This end housing carries a 3.7 kg servo motor on a robot arm and holds its front bearing; measured from the mounting face, positive toward the motor, it needs a 95 h7 pilot to -6.5 mm with an O-ring of 92 x 1.5, and four M6 screws on a 110 mm circle at 0, 90, 180 and 270°. A bearing of 20 x 42 x 12 sits from 2.5 to 14.5 mm, with a 42 mm bore circlip and a 7 mm wide oil seal ahead of it, while the 85 mm square stator stack starts at 22 mm, with winding heads between diameters 46.4 and 76 reaching forward to 14.4 mm. M4 tie screws stand at (±23, ±38.3), 4 mm dowels at (38.3, 23) and (-38.3, -23), and a 4 mm earth pin at (38.3, -23); the bearing brings 455 N radially and up to 167.5 N axially toward the motor, the stack 7.2 N m, and 5,000 housings are needed a year.

The bearing and pilot must run true to each other, but most of the body only joins them. At 5,000 a year I die-cast it in A380, parting at the back of the 6.5 mm ears, and turn pilot, O-ring groove, seal bore, circlip groove and bearing seat from one side.

The ears are the corners of an 87 mm square turned 45°, so the screws stand over the body's flats. A solid pilot would be a thick lump of metal, so pockets between diameters 50 and 86 hollow it, with eight ribs 3 mm thick at the mouth. A 5 mm web remains between them and the winding room, whose floor at 8.5 mm clears the windings by 5.9 mm.

The O-ring groove has a 92.6 mm floor. In a 95 mm bore that leaves 1.2 mm for the 1.5 mm ring, a 20 % squeeze. Tie threads are 12 mm deep; dowel holes are 3.98 mm for a press fit.

The model, in CadQuery:

```python
"""Front housing."""

import math
import cadquery as cq

FRAME, FLAT, FLUTE_R, RIDGE_R = 85, 54, 10.5, 2.5
FRONT_L = 22
RIDGE_ACROSS, RIDGE_OUT = 23, 38.3  # a screw or dowel in a ridge
TIE_AT = [(i * RIDGE_ACROSS, j * RIDGE_OUT) for i, j in ((1, 1), (-1, 1), (-1, -1), (1, -1))]
CAP_SCREW_AT = [(y, x) for x, y in TIE_AT]
DOWEL_AT = CAP_SCREW_AT[::2]
DOWEL_HOLE_D = 3.98
DOWEL_HOLE_L = 8
DOWEL_MOUTH_D = 4.6
EARTH_PIN_AT = CAP_SCREW_AT[1]
EARTH_PIN_D = 4
EARTH_PIN_HOLE_L = 7
TIE_D = 4
TIE_THREAD_L = 12
STOCK = 0.5
LEAD_IN = 0.5
ROOM_D = 76.8  # inside, at the stack
HOLLOW_R, HOLLOW_AT = 7, (30.6, 15.4)  # evens out the wall behind a ridge
FLANGE, EAR_T, EAR_R, EAR_FILLET, EAR_FILLET_L, FLANGE_TURN = 87, 6.5, 4, 2.5, 32, 45
BOLT_CIRCLE, BOLT_HOLE = 110, 6.4  # four M6 screws into the arm
EJECTOR_D, EJECTOR_H, EJECTOR_AT = 3.5, 0.2, (47.5, 7.5)  # two marks on the back of each ear
ROUND_D, PILOT_D, PILOT_L = 96.2, 95, 6.5  # pilot 95 h7
FRONT_DRAFT, NOSE_L, NOSE_SLOPE = 1, 4, 30
O_RING_BORE = 92.6
O_RING_Z = -2.6
O_GROOVE_W = 2
RIBS, RIB_T, RIB_POCKET_D, RIB_POCKET_DRAFT = 8, 3, (50, 86), 3
WEB_Z = (3.5, 8.5)
FRONT_BOSS_D, FRONT_BOSS_END, FRONT_SHOULDER_D = 45, 16, 36
FRONT_BEARING = (20, 42, 12)
FRONT_BEARING_Z = 2.5
FRONT_SHOULDER_Z = FRONT_BEARING_Z + FRONT_BEARING[2]
SEAL_LEAD_L = 1.5
BORE_CLIP_GROOVE = 44.5
BORE_CLIP_SLOT = 1.85


def slope(angle):
    return math.tan(math.radians(angle))


def level(z):
    return cq.Workplane("XY", origin=(0, 0, z))


def half_section(points, rounds=()):
    """A closed outline of (radius, z) to revolve about Z; rounds: (corner's index, fillet radius)."""
    outline = cq.Wire.makePolygon([cq.Vector(r, z, 0) for r, z in points], close=True)
    section = cq.Sketch().face(outline)
    for k, radius in rounds:
        corner = cq.selectors.NearestToPointSelector((*points[k], 0))
        section = section.reset().vertices(corner).fillet(radius)
    return section.reset()


def frame_outline(grow=0):
    side, inner = FRAME + 2 * grow, FLAT / 2 + RIDGE_R
    return (
        cq.Sketch()
        .rect(side, side)
        .rarray(FLAT + side, FLAT + side, 2, 2)
        .rect(FRAME, FRAME, mode="s")
        .reset()
        .vertices(">X or <X or >Y or <Y")
        .fillet(RIDGE_R + grow)
        .reset()
        .vertices(cq.selectors.BoxSelector((-inner, -inner, -1), (inner, inner, 1)))
        .fillet(FLUTE_R - grow)
        .reset()
    )


def front_casting():
    """The front housing as it leaves the die, which parts at the back of the ears."""
    face, back = -PILOT_L - STOCK, FRONT_L + STOCK
    grow = (FRONT_L - EAR_T) * slope(FRONT_DRAFT)
    seat = FRONT_BEARING[1] / 2 - STOCK + 0.1

    casting = level(EAR_T).placeSketch(frame_outline(grow)).extrude(back - EAR_T, taper=FRONT_DRAFT)
    nose = level(EAR_T).placeSketch(frame_outline(grow)).extrude(-NOSE_L, taper=NOSE_SLOPE)
    casting = casting.union(nose)  # the ridges run out into the round
    flange = cq.Sketch().rect(FLANGE, FLANGE, angle=FLANGE_TURN).vertices().fillet(EAR_R).reset()
    casting = casting.union(level(EAR_T).placeSketch(flange).extrude(-EAR_T - STOCK, taper=2))
    casting = casting.union(level(EAR_T).circle(ROUND_D / 2).extrude(face - EAR_T, taper=FRONT_DRAFT))

    # a fillet where each ear meets the body
    x, z, size = FRAME / 2 + grow - 1, EAR_T - 1, EAR_FILLET + 1
    ear_fillet = (
        cq.Workplane("XZ", origin=(x, 0, z))
        .rect(size, size, centered=False)
        .extrude(EAR_FILLET_L / 2, both=True)
        .cut(
            cq.Workplane("XZ", origin=(x + size, 0, z + size))
            .circle(EAR_FILLET + 0.06)
            .extrude(EAR_FILLET_L, both=True)
        )
    )
    for turn in range(0, 360, 90):
        casting = casting.union(ear_fillet.rotate((0, 0, 0), (0, 0, 1), turn))
    for x, y in (EJECTOR_AT, EJECTOR_AT[::-1]):
        casting = casting.union(level(EAR_T).rarray(2 * x, 2 * y, 2, 2).circle(EJECTOR_D / 2).extrude(EJECTOR_H))

    # ribbed pockets in the pilot
    pockets = (
        cq.Sketch()
        .circle(RIB_POCKET_D[1] / 2)
        .circle(RIB_POCKET_D[0] / 2, mode="s")
        .parray(sum(RIB_POCKET_D) / 4, 0, 360, RIBS)
        .rect(RIB_POCKET_D[0] / 2, RIB_T, mode="s")
        .reset()
        .vertices()
        .fillet(2.5)
        .reset()
    )
    casting = casting.cut(
        level(face)
        .placeSketch(pockets)
        .extrude(WEB_Z[0] - face, taper=RIB_POCKET_DRAFT)
        .faces(">Z")
        .edges()
        .fillet(1)
    )

    room = [(0, back), (0, FRONT_BOSS_END), (FRONT_BOSS_D / 2, FRONT_BOSS_END), (RIB_POCKET_D[0] / 2 + 0.5, WEB_Z[1]),
            (ROOM_D / 2 - (back - WEB_Z[1]) * slope(3), WEB_Z[1]), (ROOM_D / 2, back)]
    room_section = half_section(room, [(2, 1), (3, 1.5), (4, 1.5)])
    casting = casting.cut(cq.Workplane("XZ").placeSketch(room_section).revolve())  # for the winding heads
    # behind the ridges on the X sides, where the dowels and the earth pin go, then behind those of the tie screws
    for x, y in (HOLLOW_AT, HOLLOW_AT[::-1]):
        hollows = level(back).rarray(2 * x, 2 * y, 2, 2).circle(HOLLOW_R).extrude(WEB_Z[1] + 1.5 - back, taper=2)
        casting = casting.cut(hollows)

    floor, lip = FRONT_SHOULDER_Z - STOCK, FRONT_SHOULDER_D / 2 - STOCK
    core = [(0, face), (seat, face), (seat - (floor - face) * slope(1.5), floor), (lip, floor), (lip - 0.2, FRONT_BOSS_END), (0, FRONT_BOSS_END)]
    return casting.cut(cq.Workplane("XZ").placeSketch(half_section(core, [(2, 0.8)])).revolve())


seat, pilot, clip = FRONT_BEARING[1] / 2, PILOT_D / 2, FRONT_BEARING_Z - BORE_CLIP_SLOT
groove = (O_RING_Z - O_GROOVE_W / 2, O_RING_Z + O_GROOVE_W / 2)
turned = [(0, -PILOT_L - 2), (FRAME, -PILOT_L - 2), (FRAME, 0), (pilot, 0), (pilot, groove[1]), (O_RING_BORE / 2, groove[1]), (O_RING_BORE / 2, groove[0]),
          (pilot, groove[0]), (pilot, LEAD_IN - PILOT_L), (pilot - LEAD_IN, -PILOT_L), (seat + LEAD_IN, -PILOT_L), (seat, SEAL_LEAD_L - PILOT_L),
          (seat, clip), (BORE_CLIP_GROOVE / 2, clip), (BORE_CLIP_GROOVE / 2, FRONT_BEARING_Z), (seat, FRONT_BEARING_Z), (seat, FRONT_SHOULDER_Z),
          (FRONT_SHOULDER_D / 2, FRONT_SHOULDER_Z), (FRONT_SHOULDER_D / 2, FRONT_L), (0, FRONT_L)]
housing = (
    front_casting()
    .cut(cq.Workplane("XZ").placeSketch(half_section(turned)).revolve())
    .cut(level(FRONT_L).rect(2 * FRAME, 2 * FRAME).extrude(2 * STOCK))
)
housing = housing.copyWorkplane(level(EAR_T)).polarArray(BOLT_CIRCLE / 2, 0, 360, 4).hole(BOLT_HOLE)
housing = (
    housing.copyWorkplane(level(FRONT_L))
    .pushPoints(TIE_AT)
    .hole(TIE_D, TIE_THREAD_L)  # M4
    .pushPoints(DOWEL_AT)
    .cskHole(DOWEL_HOLE_D, DOWEL_MOUTH_D, 90, DOWEL_HOLE_L)
    .pushPoints([EARTH_PIN_AT])
    .cskHole(EARTH_PIN_D, DOWEL_MOUTH_D, 90, EARTH_PIN_HOLE_L)
)

result = housing
```
